Crates of fruit ride on a flat deck, 1,500 mm wide, and must not slide off its front or rear. Each end gets a guard rail; this task is its main member.

Measured from the deck's middle and its top surface:
- The outer feet stand at 695 mm either side. Each has a shoulder 3 mm above the deck and an 18.6 mm spigot, 17 mm long, pointing up.
- Two short posts at 380 mm either side support the member from below and are cut to suit it.
- The top run is to be centred 246 mm above the deck.
- On a 10-degree ramp, 200 kg of crates lean on it with about 350 N, shared by four supports.
- Hands and crates rub along it, so no sharp corners or open ends.

Make 120 a year, for damp air.

One bent tube forms the top run and both outer legs, so there are no corner joints to weld and grind, and its open ends disappear over the feet.

The spigots ask for a bore of about 19 mm, which a 22 x 1.5 mm tube has. Each support takes about 350 x 0.246 / 4 = 21.5 N m. The tube's modulus is 464 mm³, so the stress is 46 MPa, low for S235.

The legs are 1,390 mm apart between centres and rise 243 mm from the feet's shoulders. Both bends have a centre-line radius of 66 mm, three times the diameter, which a mandrel bender makes without flattening this wall. The two bends lie in one plane, so the tube needs no turning between them. It is welded to feet and posts, then powder coated.

The part in build123d (millimetres):

```python
"""End rail; z = 0 is at the feet's shoulders, 3 mm above the deck's top."""

from build123d import *

DECK_Z = 1230
SHEET_T = 2
DECK_TOP = DECK_Z + SHEET_T
RAIL_D, RAIL_WALL, RAIL_BEND, RAIL_Z = 22, 1.5, 66, 1478
END_RAIL_X = 695
FOOT_T = 3
RAIL_H = RAIL_Z - DECK_TOP - FOOT_T
half = END_RAIL_X

with BuildPart() as rail:
    with BuildLine() as path:
        FilletPolyline((-half, 0, 0), (-half, 0, RAIL_H), (half, 0, RAIL_H), (half, 0, 0), radius=RAIL_BEND)
    with BuildSketch(Plane((-half, 0, 0))):
        Circle(RAIL_D / 2)
        Circle(RAIL_D / 2 - RAIL_WALL, mode=Mode.SUBTRACT)
    sweep(path=path.wire())

result = rail.part
```
